Design the short shaft that links a mitre gear to a toothed-belt pulley in a robot's wrist. A robot has three of them, so six are made a year. It transmits up to 25 N m at about 2,300 rpm, in both directions.

All positions are distances from the point where the gears' axes meet. Another 15 mm shaft may cross there, so this one must stay clear of it. The gear has a 15 mm bore with a keyway for a 5 x 5 key; it starts at 16 mm in the smaller gear, and both hubs end at 53. Ball bearings of 15 mm bore sit at 56 to 65 and at 108 to 117 mm. A 3 mm spacer ring fills the gap between the gear's hub and the inner bearing. The pulley, with the same bore and keyway, lies from 122 to 151 mm. The gear pushes 1,320 N sideways at 17 mm and 340 N outward; the belt pulls 1,000 N.

The gear overhangs the inner bearing by 43 mm, and that settles the material. The bending moment is 1,320 x 43 = 57,000 N mm, which gives about 170 N/mm² in a 15 mm shaft; the end of the keyseat sees about 180. That is a load for 42CrMo4 rather than mild steel, as it reverses with every turn.

The shaft starts at 15 mm, which leaves 7.5 mm to the crossing shaft, and ends flush with the pulley at 151. Between the bearings it is 19 mm thick. The two shoulders keep the bearings apart and pass the gear's thrust to the outer one. Both roots have a radius of 0.3 mm. If they were sharp, a crack would start at the inner one, which bends at about 160 N/mm²; a larger radius would hold the bearings off their shoulders.

Each end has a keyseat 18 mm long and 3 mm deep. At 25 N m the key pushes with 3.3 kN, or 85 N/mm² on the seat's flank.

It is turned from bar, the keyseats are milled, and both 15.01 mm seats are ground in one holding so that gear and pulley share an axis. Both corners of the wheel are dressed to 0.3 mm, one for each shoulder, so that they keep the roots round.

The part in CadQuery (millimetres):

```python
"""Cross shaft."""

import cadquery as cq

BEARING = {"6002": (15, 32, 9), "6202": (15, 35, 11), "6006": (30, 55, 13), "6812": (60, 78, 10), "6816": (80, 100, 10)}  # bore, outside, width
KEY = {15: (5, 5, 3), 24: (8, 7, 4), 30: (8, 5, 3), 32: (10, 8, 5), 38: (10, 8, 5), 45: (8, 5, 3)}  # DIN 6885 by shaft: wide, high, sunk; the low form on tubes
SEAT_FIT = 0.01  # what the shaft has over a bearing's bore: k5
LEAD_IN = 0.5
ROOT_R = 0.3  # at the foot of both shoulders: the most that a 6002 bearing's corner clears


def key_bar(shaft, middle, length, more=0):
    """A round-ended key on the +X side of a shaft along Z; with more, its seat."""
    wide, high, sunk = KEY[shaft]
    return (
        cq.Workplane("YZ", origin=(shaft / 2 - sunk, 0, middle))
        .slot2D(length, wide, 90)
        .extrude(high + more)
    )


WRIST_SIDE = 100
CHEEK_FLOOR = 20

MITRE_KEY = 43
KEY_LENGTH = 18
CROSS_D, SLEEVE_IN, SLEEVE_OUT = 15, -46, CHEEK_FLOOR
PULLEY_AT = 122
PULLEY_LONG = 29
SLEEVE_LIP = 3
CROSS_BEARINGS = (WRIST_SIDE + SLEEVE_IN + 2, WRIST_SIDE + SLEEVE_OUT - SLEEVE_LIP - BEARING["6002"][2])
CROSS_STEPS = [(CROSS_D + SEAT_FIT, 15, CROSS_BEARINGS[0] + BEARING["6002"][2]), (19, CROSS_BEARINGS[0] + BEARING["6002"][2], CROSS_BEARINGS[1]), (CROSS_D + SEAT_FIT, CROSS_BEARINGS[1], PULLEY_AT + PULLEY_LONG)]
CROSS_KEYS = (MITRE_KEY, PULLEY_AT + PULLEY_LONG / 2)

corners = [(d / 2, z) for d, start, end in CROSS_STEPS for z in (start, end)]
shaft = (
    cq.Workplane("XZ")
    .polyline([(0, CROSS_STEPS[0][1]), *corners, (0, CROSS_STEPS[-1][2])])
    .close()
    .revolve(360, (0, 0, 0), (0, 1, 0))
)

# where the seats meet the thick middle
thick, low, high = CROSS_STEPS[1]
shaft = shaft.edges("%CIRCLE").filter(
    lambda e: e.radius() < thick / 2 - 1 and low - 1 < e.Center().z < high + 1
).fillet(ROOT_R)

shaft = shaft.faces("<Z or >Z").edges().chamfer(LEAD_IN)
shaft = shaft.edges("%CIRCLE").edges(cq.selectors.RadiusNthSelector(-1)).chamfer(LEAD_IN)

for middle in CROSS_KEYS:
    shaft = shaft.cut(key_bar(CROSS_D, middle, KEY_LENGTH, 1))

result = shaft
```
